The dial of an index table hangs in one large ball bearing. The dial's shoulder sits on top of the bearing's inner ring; your part holds that ring up against the shoulder from below, and turns with the dial.

Measure from the dial's axis and the inner ring's lower face. The ring is 165.1 mm inside and 174 mm outside. The dial's hub, 144 mm in diameter, passes down through the middle. Its seat, with six M5 threads 10.5 mm deep on a 155 mm circle, lies 1.03 mm above the datum face. A 1 mm shim, 144.5 × 164.1 mm, fills that gap, so the ring is nipped by 0.03 mm.

The fixed housing round it has a 178 mm bore for the first 9 mm down, then 175 mm, and 20 mm below the datum is free. Tilting of the dial reaches 373 N m. Oil splashes here. 400 a year.

Downward thrust goes through the dial's shoulder, so beyond its nip the clamp is loaded mainly when the dial tilts and tries to lift off one side of the ring. A plain flat ring is enough, turned and parted from C45 steel tube and drilled in a jig.

Its outside is 172 mm. That covers most of the inner ring's face but stays within its 174 mm, so it can't touch the standing outer ring, and it clears the housing by 3 mm. The 144.5 mm bore slips over the hub with 0.25 mm all round.

Tilting loads the most stressed screw with 4 × 373 / (6 × 0.155) = 1,600 N. At the contact, about 84.3 mm from the axis, it presses with 373,000 / (π × 84.3²) = 16.7 N per mm of rim. This acts 6.8 mm outside the screws, and in 7 mm of thickness adds 16.7 × 6.8 / (7² / 6) = 14 MPa. An M5 × 16 screw still reaches 8 mm into the dial.

CAD program (CadQuery, mm):

```python
"""Bearing clamp. z = 0 is its lower face; the upper one, at z = 7, presses on the inner ring's lower face."""

import cadquery as cq

M4, M5, M6, M8 = (4, 0.7), (5, 0.8), (6, 1), (8, 1.25)
CLEARANCE = {M4: 4.5, M5: 5.5, M6: 6.6, M8: 9}
EDGE = 0.5
COLLAR_R = 86
HUB_R = 72
CLAMP_T = 7
CLAMP_BORE_R = HUB_R + 0.25
CLAMP_CIRCLE = 155
CLAMP_SCREWS = 6

clamp = (
    cq.Workplane("XY")
    .circle(COLLAR_R)
    .circle(CLAMP_BORE_R)
    .extrude(CLAMP_T)
    .edges("%CIRCLE")
    .chamfer(EDGE)
    .faces(">Z")
    .workplane(origin=(0, 0, 0))
    .polarArray(CLAMP_CIRCLE / 2, 0, 360, CLAMP_SCREWS)
    .hole(CLEARANCE[M5])
)

result = clamp
```
